One end of a starter solenoid's coil has to be joined to the motor's M8 stud, and this part is the bridge. The coil's lead, a 1.2 mm copper wire, comes up through the plastic cover 12 mm from the stud's axis and parallel to it, leaves the plastic level with the stud's seat, and is soldered on the outside. A nut with a 13.2 mm spring washer clamps the part on a flat plastic seat, which may be given a low rim to suit its outline. About 48 A flows for the moment that the magnet takes to pull in. The fitter tightens the nut before the lead is soldered, and the hole must then still lie over the wire. The cover's edge is 22 mm from the stud in the lead's direction. Quantity: 100,000 a year.

Stud seat and lead come out at one level, so a flat stamping does it, with no bends. I blank it from 0.8 mm C260 brass and tin it, so that the solder takes.

The eye is 13 mm wide, to fill the washer, with an 8.3 mm hole. Its back corners have 6 mm radii. From there it narrows to a tail 6 mm wide that ends 15 mm from the stud. This keyhole outline can lie in a rim of the same shape, so the nut cannot swing the tail off the wire.

The lead's hole is 2.4 mm, which leaves 0.6 mm round the wire for threading and for solder. Beside it 2 x 1.8 x 0.8 = 2.9 mm2 of brass remain. 48 A is 17 A/mm2 there, too much for steady use but harmless for a moment.

The model, in CadQuery:

```python
"""Motor link."""

import cadquery as cq

LEAD_HOLE = 2.4
STUD_HOLE = 8.3
BLADE_T = 0.8
EYE_W = 13
LINK_REACH, LINK_W = 12, 6

# right half of the outline, which is symmetric about y
half = [(EYE_W / 2, -EYE_W / 2), (EYE_W / 2, 3), (LINK_W / 2, 8), (LINK_W / 2, LINK_REACH + LINK_W / 2)]
outline = half + [(-x, y) for x, y in reversed(half)]

link = cq.Workplane("XY").polyline(outline).close().extrude(BLADE_T)

# rounded corners: eye to neck, eye end, then the narrow strip
link = link.edges("|Z").filter(lambda e: 0 < e.Center().y < 7).fillet(4)
link = link.edges("|Z").filter(lambda e: e.Center().y < -6).fillet(6)
link = link.edges("|Z").filter(lambda e: e.Center().y > 7).fillet(2)

result = (
    link.faces(">Z")
    .workplane(origin=(0, 0, 0))
    .hole(STUD_HOLE)
    .moveTo(0, LINK_REACH)
    .hole(LEAD_HOLE)
)
```
